A leg trainer's crank drive hangs on an upright swivel axis, and this arm takes the drive's whole weight there. Measured forward from that axis, the drive's 40 mm square upright post ends below the arm at 67 to 107 mm, and a conduit fitting with a 16 mm thread and 22 mm collar stands at 128 mm, its leads already fitted. At the axis sits a 14 mm bush with a 1 mm flange underneath, in a space 10 mm high between 3 mm side plates, 52 mm apart; their slots end 23 mm behind the axis and must stop the swing just past 90° to either side. The load is 330 N down and up to 1.6 kN forward. 120 a year.

The space at the axis is 10 mm high and the bush's flange takes 1 mm, so an 8 mm plate fits with 1 mm to spare. It is laser-cut from 6061, to weld to an aluminium post and keep the drive light.

As a cantilever from the post, 330 N × 67 mm = 22 N m bends it. At 44 mm wide its section modulus is 469 mm³, which gives 47 MPa at the weld. The forward pull adds 1600 N / 352 mm² = 4.5 MPa. That makes 52 MPa, about half of the 105 MPa or so at which 6061 yields beside a weld.

The width also sets the stop. Swung to 90°, the plate's edge lies 22 mm behind the axis, 1 mm short of the slots' ends; some 2° further it touches them.

The 14 mm bore is reamed after welding, in line with the other fork. Beyond the post the plate narrows to a 32 mm tongue with a 16.5 mm slot, open at the front, so the conduit goes in sideways with its plugs on.

CAD program (build123d, mm):

```python
"""Upper fork. x = 0 is the crank's axis, so the swivel axis lies at x = -355; z = 0 is the plate's underside."""

import math
from build123d import *

INNER_TUBE = 40
PIVOT = (640, 1477)
KING_X = 5
KING_BUSH = (12, 14, 9, 20)
CONDUIT_X = -227
FITTING_D = 22
FITTING_SLOT = 16.5
CRANK_AT = (1000, 1286)
POST_X = -268
FORK_W = 44
FORK_T = 8


def outline(*corners):
    """A face from its corners: (x, y), or (x, y, radius)."""
    points, path, edges = [Vector(c[0], c[1]) for c in corners], [], []
    for k, (corner, p) in enumerate(zip(corners, points)):
        if len(corner) == 2:
            path.append([p])
            continue
        a, b = (points[k - 1] - p).normalized(), (points[(k + 1) % len(points)] - p).normalized()
        r, half = corner[2], math.radians(a.get_angle(b)) / 2
        path.append([p + a * (r / math.tan(half)), p + (a + b).normalized() * (r / math.sin(half) - r), p + b * (r / math.tan(half))])
    for here, following in zip(path, path[1:] + path[:1]):
        if len(here) == 3:
            edges.append(Edge.make_three_point_arc(*here))
        if (following[0] - here[-1]).length > 1e-6:
            edges.append(Edge.make_line(here[-1], following[0]))
    return Face(Wire(edges))


def holes(d, points):
    with Locations(*points):
        Circle(d / 2, mode=Mode.SUBTRACT)


def slot(width, a, b, mode=Mode.SUBTRACT):
    SlotCenterPoint(((a[0] + b[0]) / 2, (a[1] + b[1]) / 2), b, width, mode=mode)


PIVOT_TO_CRANK = (PIVOT[0] - CRANK_AT[0], PIVOT[1] - CRANK_AT[1])
KING_TO_CRANK = PIVOT_TO_CRANK[0] + KING_X

r, tongue = FORK_W / 2, FITTING_D / 2 + 5
half = [(KING_TO_CRANK - r, r, r - 2), (POST_X + INNER_TUBE / 2, r), (CONDUIT_X - 12, tongue), (CONDUIT_X + FITTING_D / 2, tongue, 2)]
with BuildPart() as plate:
    with BuildSketch():
        add(outline(*[(x, -y, *rest) for x, y, *rest in half], *half[::-1]))
        holes(KING_BUSH[1], [(KING_TO_CRANK, 0)])
        slot(FITTING_SLOT, (CONDUIT_X, 0), (0, 0))
    extrude(amount=FORK_T)

result = plate.part
```
